Carrier for one geared rotor at the end of a toy quadcopter's arm. Datum: rotor axis, z from the floor, +x outward; mm.
- Motor: can 7.0 x 20, standing on z = 34 at x = -12.8, shaft down, with a 5.1 pinion that must pass through.
- Rotor shaft: two bronze bushes, 5 outside and 2 long, lower faces at z = 32.6 and 51.7.
- Gear wheel: 22 across, top of its teeth at z = 32.2.
- Hollow arm, from x = -18 inward: supports at z = 31.5 (x = -29.7 and -21.5), pads at z = 37.3 (x = -30.8 and -20). It has a 1.92 hole at x = -29.7 and a 3.5 recess with a screw at x = -24. Motor leads pass through.
- Guard: a 3.4 peg, 0.75 long, and a screw at x = 14.
- Motor cover above and foot below, joined by screws at (-11.6, ±6.5).
- Loads: 0.45 N thrust; 5 N upward on the axis in a hard landing.
- Damp summers; cooling air must pass.
- 200,000 a year.

Three press fits and a landing load meet here, so I mould it in PA6, which creeps less than PP and so holds a press fit better.

A 0.8 mm plate with a shallow skirt carries a tower for the bushes, 19 mm apart, and a motor socket 12 mm deep, tied by a web. The seats are 4.92 mm and 6.92 mm, toleranced so that they still grip when the nylon is damp and warm. The motor socket is drafted above its seat, but for four straight ribs that guide the can.

The tongue is a channel with two 1.3 mm walls, and the leads run between them. Near the pod the walls are 4.1 mm high. There 5 N x 19 mm = 95 N mm on 7.3 mm³ gives about 13 MPa. A 2 mm dowel and a spigot locate it.

Five 5 mm windows pass cooling air. The mould parts halfway up the plate, and core pins from both halves meet in the tower.

The model, in build123d:

```python
"""Pod. Carries the motor and the rotor's bushes. Only its rim and ear are seen."""

import math
from build123d import *

AXIS_X, AXIS_Y = 63, 61.5
REACH = math.hypot(AXIS_X, AXIS_Y)
SEAM = 34
THIN = 0.7
DRAFT, PLAY, LEAD_IN = 0.75, 0.15, 0.3
GRIP = 0.08
CLEAR_D = 1.9
BOSS_D = 3.5
SPIGOT_L = 0.8
TIP_SCREW = 64
DOWEL_AT = 58.3
WELL_TOP = 33.2
POD_R, POD_END_R, POD_SPAN, POD_FLANK_R = 13, 7, 13.5, 25
PLATE_Z, SKIRT_Z = WELL_TOP, 31.5  # the plate's underside and the skirt's rim
EAR_AT, EAR_R, PEG_D, PEG_L = 14, 3.5, 3.4, 0.8
TONGUE = [(-32, 4.7), (-14, 3.3)]  # the middle line of the tongue's side walls, from its end into the motor socket
TONGUE_WALL, TONGUE_TOP, DOWEL_D, DOWEL_L = 1.3, 37.3, 2, 2.3
POD_SCREWS = [(-11.6, 6.5), (-11.6, -6.5)]
POD_WINDOW_D, POD_WINDOW_AT = 5, 7.6
SOCKET_DEPTH, SOCKET_SEAT, SOCKET_RIB, TOWER_BORE = 12, 2.8, 1.2, 4.1
MODULE = 0.4
PINION_TEETH = 10
WHEEL_TEETH = 54
MOTOR_AT = -MODULE * (PINION_TEETH + WHEEL_TEETH) / 2
MOTOR_D = 7
PINION_PASS_D = 5.6
BUSH_D = 5
BUSH_L = 2
LOWER_BUSH = 32.6
UPPER_BUSH = 51.7
BUSH_PROUD = 0.3
BASE = (Align.CENTER, Align.CENTER, Align.MIN)


def slope(degrees):
    return math.tan(math.radians(degrees))


def polar(radius, degrees, centre=(0, 0)):
    return (centre[0] + radius * math.cos(math.radians(degrees)), centre[1] + radius * math.sin(math.radians(degrees)))


def inset(points, depth):
    """The corners of an anticlockwise outline, moved inward by depth."""
    corners, moved = [Vector(*p) for p in points], []
    for before, corner, after in zip(corners[-1:] + corners[:-1], corners, corners[1:] + corners[:1]):
        a, b = (Vector(-way.Y, way.X).normalized() for way in (corner - before, after - corner))
        shifted = corner + (a + b) * (depth / (1 + a.dot(b)))
        moved.append((shifted.X, shifted.Y))
    return moved


def polygon(points, plane=Plane.XY):
    return Face(Wire.make_polygon([plane.from_local_coords(p) for p in points]))


def level(z):
    return Plane.XY.offset(z)


def turned(profile):
    """A solid of revolution about z, from corners (radius, z)."""
    return Solid.revolve(polygon(profile, Plane.XZ), 360, Axis.Z)


def post(d, root, tip):
    """A boss or core pin that is d across at its tip, with draft toward its root."""
    return turned([(0, root), (d / 2 + abs(tip - root) * slope(DRAFT), root), (d / 2, tip), (0, tip)])


def bore(d, mouth, end):
    """A straight hole with a lead-in at its mouth."""
    way = math.copysign(LEAD_IN, end - mouth)
    return turned([(0, mouth), (d / 2 + LEAD_IN * 0.7, mouth), (d / 2, mouth + way), (d / 2, end), (0, end)])


def pad(width, length, root, tip, x=0, y=0):
    """A rib or pocket that is width by length at its tip, with draft toward its root."""
    corners = [(x + i * width / 2, y + j * length / 2) for i, j in ((-1, -1), (1, -1), (1, 1), (-1, 1))]
    ends = polygon(inset(corners, -abs(tip - root) * slope(DRAFT)), level(root)), polygon(corners, level(tip))
    return Solid.make_loft([end.outer_wire() for end in ends], ruled=True)


def egg(z, radius, end_radius, flank_radius):
    """Two circles, POD_SPAN apart, joined by tangent arcs."""
    x = ((flank_radius - end_radius) ** 2 - (flank_radius - radius) ** 2 - POD_SPAN**2) / (2 * POD_SPAN)
    y = math.sqrt((flank_radius - radius) ** 2 - x * x)
    start, stop = math.degrees(math.atan2(y, -x)), math.degrees(math.atan2(y, -POD_SPAN - x))
    a, b, c = (polar(flank_radius, angle, (x, -y)) for angle in (start, (start + stop) / 2, stop))
    spots = [(a[0], -a[1]), (radius, 0), a, b, c, (-POD_SPAN - end_radius, 0), (c[0], -c[1]), (b[0], -b[1]), (a[0], -a[1])]
    return Face(Wire([Edge.make_three_point_arc(*((*p, z) for p in spots[k:k + 3])) for k in (0, 2, 4, 6)]))


def pod_outline(z, depth=0):
    return egg(z, POD_R - depth, POD_END_R - depth, POD_FLANK_R - depth)


def tongue_wall(way):
    """One side wall of the pod's tongue, with draft up and down from the plate."""
    (x0, y0), (x1, y1) = TONGUE
    line = [(x0, way * y0), (x1, way * y1)]
    plan = [(x, y + side * TONGUE_WALL / 2) for side, ends in ((-1, line), (1, line[::-1])) for x, y in ends]
    return Solid.make_loft([polygon(inset(plan, lean * slope(DRAFT)), level(z)).outer_wire()
                            for z, lean in ((SKIRT_Z, PLATE_Z - SKIRT_Z), (PLATE_Z, 0), (SEAM, 0), (TONGUE_TOP, TONGUE_TOP - SEAM))], ruled=True)


seat_r, tower_top, tower_foot = (BUSH_D - GRIP) / 2, UPPER_BUSH + BUSH_L - BUSH_PROUD, LOWER_BUSH + BUSH_PROUD
with BuildPart() as pod:
    extrude(pod_outline(SKIRT_Z), SEAM - SKIRT_Z, dir=(0, 0, 1))
    with Locations((EAR_AT, 0, SKIRT_Z)):
        Cylinder(EAR_R, SEAM - SKIRT_Z, align=BASE)
    # the tongue is a channel whose walls run on into the motor socket; a spigot and a dowel under it seat it in the lower arm
    extrude(polygon([*((x, -y) for x, y in TONGUE), *TONGUE[::-1]], level(PLATE_Z)), SEAM - PLATE_Z, dir=(0, 0, 1))
    add([tongue_wall(way) for way in (-1, 1)])
    with Locations((TIP_SCREW - REACH, 0)):
        add(post(BOSS_D - PLAY, PLATE_Z, PLATE_Z - SPIGOT_L))
    with Locations((DOWEL_AT - REACH, 0, PLATE_Z - DOWEL_L)):
        add(turned([(0, 0), (DOWEL_D / 2 - LEAD_IN, 0), (DOWEL_D / 2, LEAD_IN), (DOWEL_D / 2, DOWEL_L), (0, DOWEL_L)]))
    extrude(pod_outline(SKIRT_Z, THIN), PLATE_Z - SKIRT_Z, dir=(0, 0, 1), mode=Mode.SUBTRACT)
    # bush tower and motor socket, tied by a web
    add(post(2 * (seat_r + THIN), SEAM, tower_top))
    add(post(2 * (seat_r + THIN), PLATE_Z, tower_foot))
    with Locations((MOTOR_AT, 0)):
        add(post(MOTOR_D + 2 * (THIN + PLAY), SEAM, SEAM + SOCKET_DEPTH))
    add(pad(-MOTOR_AT, THIN, SEAM, SEAM + SOCKET_DEPTH - 1, x=MOTOR_AT / 2))
    add([bore(2 * seat_r, tower_top, UPPER_BUSH), bore(2 * seat_r, tower_foot, LOWER_BUSH + BUSH_L), post(TOWER_BORE, UPPER_BUSH, LOWER_BUSH + BUSH_L)],
        mode=Mode.SUBTRACT)
    # the motor's socket has draft above its seat, but for four straight ribs that guide the can
    ribs = [Rot(0, 0, angle) * pad(2 * MOTOR_D, SOCKET_RIB, SEAM, SEAM + SOCKET_DEPTH + 1) for angle in (45, 135)]
    with Locations((MOTOR_AT, 0)):
        add([post(MOTOR_D + GRIP, SEAM + SOCKET_DEPTH, SEAM + SOCKET_SEAT) - ribs, bore(MOTOR_D - GRIP, SEAM + SOCKET_DEPTH, SEAM), post(PINION_PASS_D, SEAM, PLATE_Z)],
            mode=Mode.SUBTRACT)
    # cooling windows, screw holes and the socket for the guard's peg
    with BuildSketch(level(SKIRT_Z)):
        with PolarLocations(POD_WINDOW_AT, 5, start_angle=-120, angular_range=300):
            Circle(POD_WINDOW_D / 2)
        with Locations(*POD_SCREWS, (TIP_SCREW - REACH, 0), (EAR_AT, 0)):
            Circle(CLEAR_D / 2)
    extrude(amount=SEAM - SKIRT_Z, mode=Mode.SUBTRACT)
    with Locations((EAR_AT, 0)):
        add(post(PEG_D + PLAY, SEAM, SEAM - PEG_L), mode=Mode.SUBTRACT)

result = pod.part
```
